This plate carries the switchgear of a coffee kiosk. It is fitted out on the bench and then put into a steel box, 516 mm wide and 665 high. Heights count from the box's bottom, widths from its middle.

- The box is open in front over its whole width, but lips leave only the heights from 35 to 630 free.
- Two steel uprights behind the box have pilot holes for 4.2 mm tapping screws, 170 mm either side of the middle, at heights of 52 and 610.
- The plate lies flat on the box's back, 1.5 mm thick, which has a 7 mm hole behind each screw of the uprights and the rails.
- Three top hat rails, 440 mm long, with a screw hole 10 mm from each end, also for 4.2 mm tapping screws.
- The tallest units are 118 mm on the bottom rail, 140 on the middle one and 100 on the top one, each centred on its rail. Between rows, cables need 75 mm.
- Total about 10 kg. The plate must conduct to earth through its fixings.
- Dry. 60 a year.

The plate has to conduct where rails and screws touch it, so paint is out. Galvanised sheet, laser-cut, needs no coating afterwards. At 1.9 mm it carries 10 kg on four screws without a fold and still gives a tapping screw some thread.

It is 480 mm wide, which leaves 18 mm on each side to swing it into the box, and runs from 40 to 622 mm. That passes between the lips with 5 mm free below and 8 above, takes in the uprights' screws with 12 mm to spare and keeps room for cables above and below.

I set the rails at 130, 340 and 540 mm. Half a unit above and below each leaves 210 - 59 - 70 = 81 and 200 - 70 - 50 = 80 mm for cables. The rails' holes are 3.3 mm, for screws that cut their own thread. The four fixing holes are 5.5 mm, so the loaded plate can shift 0.6 mm to find its pilots.

The model, in CadQuery:

```python
"""Electrical plate."""

import cadquery as cq

PANEL = 1.9

BOARD_SIZE = (480, 40, 622)
DIN_ROWS = (130, 340, 540)
DIN_LENGTH = 440
UPRIGHTS = (-170, 170)
BOARD_SCREWS = (52, 610)
BOARD_HOLES = [(y, z) for y in UPRIGHTS for z in BOARD_SCREWS]
DIN_HOLES = [(y, z) for y in (10 - DIN_LENGTH / 2, DIN_LENGTH / 2 - 10) for z in DIN_ROWS]

width, bottom, top = BOARD_SIZE
plate = (
    cq.Workplane("YZ")
    .center(0, (bottom + top) / 2)
    .rect(width, top - bottom)
    .extrude(-PANEL)
    .edges("|X")
    .fillet(5)
)
board_holes = cq.Workplane("YZ").pushPoints(BOARD_HOLES).circle(5.5 / 2).extrude(-PANEL)
din_holes = cq.Workplane("YZ").pushPoints(DIN_HOLES).circle(3.3 / 2).extrude(-PANEL)

result = plate.cut(board_holes).cut(din_holes)
```
